A driven wheel of a warehouse robot hangs on this arm, so that it follows the floor. Measured from the wheel's axle, the arm turns on a welded-in cross tube of 36 mm diameter, 190 mm ahead and 22 below. A spring strut pushes on a 12 mm pin 175 ahead and 105 above. A fixed 12 mm pin in the chassis, 300 ahead and 22 below, must limit the swing to 3° each way. The wheel's gearmotor has a 90 mm pilot, a flange of 128 and six M6 threads on a 112 circle. Strut and chassis forks leave 17 mm for the arm's thickness. The floor pushes up with as much as 1.2 kN, 42 mm to one side of the arm. The robot works in dry halls, and 600 arms are needed a year.

All four interfaces lie in one plane, so a flat plate joins them without bends. I take 15 mm S235, which leaves 2 mm of play in the 17 mm forks. Its outline and larger holes are laser-cut. After the cross tube is welded in, the gearmotor's seat is bored to 90.05 mm, so that welding can't pull it out of line. The strut's 12.1 mm hole and the six 6.6 mm screw holes are drilled in the same clamping: they are narrower than the plate is thick, and a laser would cut them too roughly.

The outline is three tapered bands that meet at the pivot. Between axle and pivot the plate is still at least 72 mm high. There 1.2 kN on a 143 mm lever gives 172 N m and 13 MPa. The wheel's 42 mm offset twists the plate with 50 N m, which adds about 11 MPa of shear. The ring round the gearmotor has a radius of 68 mm, which leaves 8.7 mm outside the screw holes.

The travel stop needs no extra piece. The fixed pin stands 110 mm from the pivot, where 3° is 5.8 mm, so a 23.5 mm hole round it stops the arm both ways. Zinc plating protects the plate.

The model, in CadQuery:

```python
"""Swing arm. The origin lies on the floor under the wheel's axle, midway through the plate's thickness; +x is ahead, and z is up."""

import math
import cadquery as cq

CLEAR = {3: 3.4, 4: 4.5, 5: 5.5, 6: 6.6, 8: 9, 10: 11, 12: 13.5}
EDGE_BREAK = 0.3  # on cut edges that a hand meets: brushed on sheet, milled on plate
WHEEL_D = 200
AXLE_Z = WHEEL_D / 2
ARM_T = 15
PIVOT, TRAVEL_PIN, EAR = (190, 78), (300, 78), (175, 205)
SWING = 3
PIN_D, PIN_HOLE = 11.95, 12.1
PIVOT_TUBE_D = 36
HUB_SEAT = 90.05
HUB_FLANGE_PCD = 112


def polar(r, angle, centre=(0, 0)):
    return (centre[0] + r * math.cos(math.radians(angle)), centre[1] + r * math.sin(math.radians(angle)))


def hull(a, ra, b, rb):
    """The plate that a band makes round two circles in (x, z)."""
    heading = math.degrees(math.atan2(b[1] - a[1], b[0] - a[0]))
    lean = math.degrees(math.acos((ra - rb) / math.dist(a, b)))
    return (
        cq.Workplane("XZ")
        .moveTo(*polar(ra, heading + lean, a))
        .threePointArc(polar(ra, heading + 180, a), polar(ra, heading - lean, a))
        .lineTo(*polar(rb, heading - lean, b))
        .threePointArc(polar(rb, heading, b), polar(rb, heading + lean, b))
        .close()
        .extrude(ARM_T / 2, both=True)
    )


play = 2 * math.dist(PIVOT, TRAVEL_PIN) * math.sin(math.radians(SWING / 2))

arm = (
    hull((0, AXLE_Z), 68, PIVOT, 24)
    .union(hull(PIVOT, 30, TRAVEL_PIN, 27))
    .union(hull((PIVOT[0] - 20, PIVOT[1] + 12), 32, EAR, 15))
)
arm = arm.faces("<Y or >Y").edges().chamfer(EDGE_BREAK)

arm = (
    arm.copyWorkplane(cq.Workplane("XZ", origin=(0, -ARM_T / 2, 0)))
    .center(0, AXLE_Z)
    .hole(HUB_SEAT)
    .polarArray(HUB_FLANGE_PCD / 2, 0, 360, 6)
    .hole(CLEAR[6])
    .center(0, -AXLE_Z)
    .pushPoints([PIVOT])
    .hole(PIVOT_TUBE_D + 0.2)
    .pushPoints([EAR])
    .hole(PIN_HOLE)
    .pushPoints([TRAVEL_PIN])
    .hole(round(PIN_D + 2 * play, 1))
)

result = arm
```
